The upper half of a toy drone's removable battery case is yours. The lower half exists. Datum: the seam between them is z = 0, x is from the centreline, y from the front end.

The lower half is 25 x 63 mm at the seam with 1.8 mm corners and 1.2 mm walls. Near y = 28.6 and 56.6 it has locating ribs that stand 1.5 mm above the seam, out to x = ±11.25. The bay's roof is at z = 5.7.

Inside, a soft pouch cell, 20 x 38 mm, reaches z = 2.2 and must be able to swell a little. A foam pad 3 mm thick lies on it. In front is a circuit board with its top at z = -3.1. It sits loosely on two pins at (±9, 18.4) and must not lift when the pack is plugged in. Its power socket, 10 mm wide and centred on x = -5.3, faces forward and reaches z = 0.9. The charging socket stays below the seam. Children must not be able to open the case. We make 200,000 a year.

Children must not get at the cell, so the case is bonded shut for good. ABS suits that, since it bonds to itself with solvent.

The lid is a shallow shell, 5.5 mm high with 1.2 mm walls, which leaves 0.2 mm under the bay's roof. Its ceiling is at z = 4.3, or 2.1 mm above the cell. The 3 mm pad is squeezed by 0.9 mm there. It holds the cell still but can give if the cell swells.

Two fins hang from the ceiling beside the board's pins and reach 3.1 mm below the seam, down to the board's top. They trap the board without screws when the lid goes on. Each stands 2.2 mm in front of its pin's centre, so it clears the pin.

The front wall has one notch, about 11 mm wide and 1 mm high, for the part of the power socket above the seam. Its edges lean 3.5 degrees so that the mould's halves can shut there without a slide. The charging socket needs no opening in this half.

The model, in build123d:

```python
"""Battery lid, drawn where it sits in the drone: the seam is at z = 18.8 and the case's front end at y = -6."""

from functools import cache
from math import radians, tan
from build123d import *

WALL = 1.2
DRAFT = 0.6
SHUT_OFF = 3.5  # lean of a notch's edges, where the mould's halves shut on each other
CORNER_R = 0.6
CUT = Mode.SUBTRACT
PACK_W = 25
PACK_Y0 = -6
PACK_Y1 = 57
PACK_SEAM = 18.8
PACK_Z1 = 24.3
PACK_BOARD_SIZE, PACK_BOARD_Y, PACK_BOARD_Z = (22, 19, 0.8), 4.9, 14.9
PACK_BOARD_PINS = [(-9, 7.5), (9, 7.5)]
CONTACT_X = -5.3
CONTACT_W = 10.6
USB_X = 5.5
USB_W = 8.3
CONTACT_H = 4
PACK_BOARD_TOP = PACK_BOARD_Z + PACK_BOARD_SIZE[2]


def lean(height, draft=DRAFT):
    return abs(height) * tan(radians(draft))


def rect(x0, y0, x1, y1):
    (x0, x1), (y0, y1) = sorted((x0, x1)), sorted((y0, y1))
    return [(x0, y0), (x1, y0), (x1, y1), (x0, y1)]


def inset(points, by):
    """An anticlockwise outline with each side moved inward."""
    moved = []
    for before, corner, after in zip([points[-1], *points], points, [*points[1:], points[0]]):
        a, b = (Vector(corner) - Vector(before)).normalized(), (Vector(after) - Vector(corner)).normalized()
        shift = Vector(-a.Y - b.Y, a.X + b.X) * (by / (1 + a.dot(b)))
        moved.append((corner[0] + shift.X, corner[1] + shift.Y))
    return moved


class Stack(BasePartObject):
    """A ruled loft through outlines, each given with its height."""

    def __init__(self, *levels, mode=Mode.ADD):
        wires = [Wire.make_polygon([(x, y, z) for x, y in points]) for points, z in levels]
        super().__init__(Solid.make_loft(wires, ruled=True), mode=mode)


class Rib(Stack):
    """An outline drawn from z0 to z1, narrowing by the draft."""

    def __init__(self, points, z0, z1, draft=DRAFT, mode=Mode.ADD):
        super().__init__((points, z0), (inset(points, lean(z1 - z0, draft)), z1), mode=mode)


def lying_at(edges, z):
    return [edge for edge in edges if abs(edge.center().Z - z) < 0.01]


def pack_half(z, depth=0.0):
    """Half of the battery case, from its seam to z, or the room so far inside it."""
    sink = depth if z < PACK_SEAM else -depth
    with BuildPart() as half:
        for level, narrower in ((PACK_SEAM, 0), (z + sink, lean(z - PACK_SEAM))):
            with BuildSketch(Plane.XY.offset(level)), Locations((0, (PACK_Y0 + PACK_Y1) / 2)):
                gap = depth + narrower
                RectangleRounded(PACK_W - 2 * gap, PACK_Y1 - PACK_Y0 - 2 * gap, max(1.8 - gap, CORNER_R + 0.2))
        loft(ruled=True)
        rim = lying_at(half.edges(), z + sink)
        if not depth:
            chamfer(rim, 0.4)
        elif depth == WALL:
            fillet(rim, CORNER_R)
    return half.part


def pack_ports():
    """The notches for the power socket and for the micro-USB B socket that charges the pack once it is out of the drone. They are widest at the seam."""
    sill = PACK_BOARD_Z + 0.4
    contact, usb = (rect(x - width / 2, PACK_Y0 - 1, x + width / 2, PACK_Y0 + 1.5) for x, width in ((CONTACT_X, CONTACT_W), (USB_X, USB_W)))
    with BuildPart() as ports:
        for outline in (contact, usb):
            Rib(outline, sill, PACK_SEAM, -SHUT_OFF)
        Rib(inset(contact, -lean(PACK_SEAM - sill, SHUT_OFF)), PACK_SEAM, PACK_BOARD_TOP + CONTACT_H + 0.1, SHUT_OFF)
    return ports.part


@cache
def make_battery_lid():
    ceiling = PACK_Z1 - WALL
    with BuildPart() as lid:
        add(pack_half(PACK_Z1))
        add(pack_half(PACK_Z1, WALL), mode=CUT)
        add(pack_ports(), mode=CUT)
        for x, y in PACK_BOARD_PINS:  # fins that hold the board down beside its pins
            with Locations((x, PACK_BOARD_Y + y - 2.2)):
                Rib(rect(-1.7, -0.6, 1.7, 0.6), PACK_BOARD_TOP, PACK_SEAM, -DRAFT)
                Rib(rect(-x * 0.2, -0.65, x * 0.3, 0.65), PACK_SEAM, ceiling + 0.3, -DRAFT)
    return lid.part


result = make_battery_lid()
```
